A tiller's rear flap, about 20 kg, hangs between two side plates and needs two pins to swing on and two more, 70 mm from the first, to stop it at both ends of its 42° travel. Each pin stands in a 16.2 mm hole through an 8 mm side plate, and passes a 6 mm flap ear that runs 1 mm inside the plate, with a 16.4 mm hole or slot; a stop pin takes about 350 N from the hanging flap, and more from knocks. The pins live in thrown soil, and 1,200 are needed a year.

The holes call for 16 mm, which is a stock size of bright bar, so only the ends need work. I face each piece to 20 mm and chamfer both ends by 1 mm, which also helps it find the ear's hole.

The length adds up from the plate's outside. The pin starts 2 mm below that surface, which leaves a recess for a weld that won't stand proud. It then fills 6 mm of plate, crosses the 1 mm gap and the 6 mm ear, and projects 7 mm. The ear can shift sideways without dropping off.

Shear from 350 N on 201 mm² is under 2 MPa, so strength doesn't choose the steel. S235 does well because it welds to the plate without trouble. A head or thread would only clog with soil.

CAD program (build123d, mm):

```python
"""Flap stud."""

import math
from build123d import *

def toward(centre, reach, angle):
    return centre[0] + reach * math.cos(math.radians(angle)), centre[1] + reach * math.sin(math.radians(angle))


def bearing_of(a, b):
    """The angle at which b lies from a."""
    return math.degrees(math.atan2(b[1] - a[1], b[0] - a[0]))


def steps(start, *runs):
    """One side of a turned section, as (radius, z): from start, each run is (diameter, where it ends); a third number is its diameter there, if it tapers."""
    points = []
    for diameter, end, *taper in runs:
        points += [(diameter / 2, start), ([diameter, *taper][-1] / 2, end)]
        start = end
    return points


def section(outside, bore=(), edge=0.5):
    """The half section between an outside and a bore, with its square outer edges chamfered."""
    corners = [*outside, *(bore[::-1] or [(0, outside[-1][1]), (0, outside[0][1])])]
    corners = [p for p, q in zip(corners, corners[1:] + corners[:1]) if p != q]
    points = []
    for a, b, c in zip(corners[-1:] + corners, corners, corners[1:] + corners[:1]):
        before, after = math.dist(a, b), math.dist(b, c)
        turn = ((b[0] - a[0]) * (c[1] - b[1]) - (b[1] - a[1]) * (c[0] - b[0])) / before / after
        if turn > 0.99 and b[0] > 0 and min(before, after) > 2 * edge > 0:
            points += [toward(b, edge, bearing_of(b, a)), toward(b, edge, bearing_of(b, c))]
        else:
            points.append(b)
    return [(round(r, 4), round(z, 4)) for r, z in points]


FLAP_PIN = 16
FLAP_STUD = section(steps(0, (FLAP_PIN, 20)), edge=1)


def half_section(points):
    with BuildSketch(Plane.XZ) as half:
        Polygon(*points, align=None)
    return half.sketch


points = FLAP_STUD

with BuildPart() as piece:
    revolve(half_section(points), Axis.Z)

result = piece.part
```
